Small servos on a light robot arm are bolted to 3 mm plates by their ears. Behind each servo we need a piece that keeps the two ear nuts from turning, since no spanner reaches them. Datum: the middle of the servo case, on the plate's rear face.
- Case 22.5 x 12 mm, passing right through the piece.
- Ears 2.5 mm thick; M2 nuts (4 mm across flats, 1.6 high) on their backs, 14 mm either side of the datum along the case.
- M3 screws 10 mm either side of the datum across the case, each with a spacer 3 mm high on the plate.
- A flat lead of three 1 mm cores leaves one end of the case further back; the piece must slip on over it.
- Nut torque 0.08 N m.
- The plate ends 19.75 mm from the datum lengthwise and 14.5 mm crosswise; stay inside.
- Dry indoor use. Three a year.

The piece has to hold two small nuts still without pressing on the servo. I cut it by laser from 3 mm acrylic, since it is a flat outline and three are needed.

On its 3 mm spacers it stands 0.5 mm clear of the ears, so tightening the M3 screws cannot bend it against them. The nuts reach 4.1 mm from the plate, which puts 1.1 mm of each inside the collar's thickness. A slot 33 x 4.2 mm, cut across the 23 x 12.5 mm case window, forms a notch at each end. Its sides lie 0.1 mm off the nut's flats and stop it turning. The same notch leaves a way past the end of the case for the 3 mm wide lead.

Outside, it is a round-ended shape of 38 x 28 mm, within the plate's edges. That leaves about 2.1 mm between each 3.3 mm screw hole and the window, and 2.5 mm beyond each notch.

The model, in CadQuery:

```python
"""Collar. Its origin is in the middle of its rear face, 6 mm behind the datum on the plate; x runs along the case and z toward the plate."""

import cadquery as cq

SHEET = 3  # acrylic, the collar's thickness
CLEAR = 3.3
FIT = 0.2  # play of a nut between the sides of its notch
M2_NUT = (4, 1.6)
WINDOW = (23, 12.5)
COLLAR = (38, 28)
COLLAR_SCREW = 10
NUT_WAY = 33  # over the notches in the ends of a collar's window, which pass the lead and keep the ears' nuts from turning


collar = (
    cq.Workplane("XY")
    .slot2D(*COLLAR)
    .extrude(SHEET)
    .cut(cq.Workplane("XY").rect(*WINDOW).extrude(SHEET))
    .cut(cq.Workplane("XY").rect(NUT_WAY, M2_NUT[0] + FIT).extrude(SHEET))
    .cut(
        cq.Workplane("XY")
        .pushPoints([(0, COLLAR_SCREW), (0, -COLLAR_SCREW)])
        .circle(CLEAR / 2)
        .extrude(SHEET)
    )
)

result = collar
```
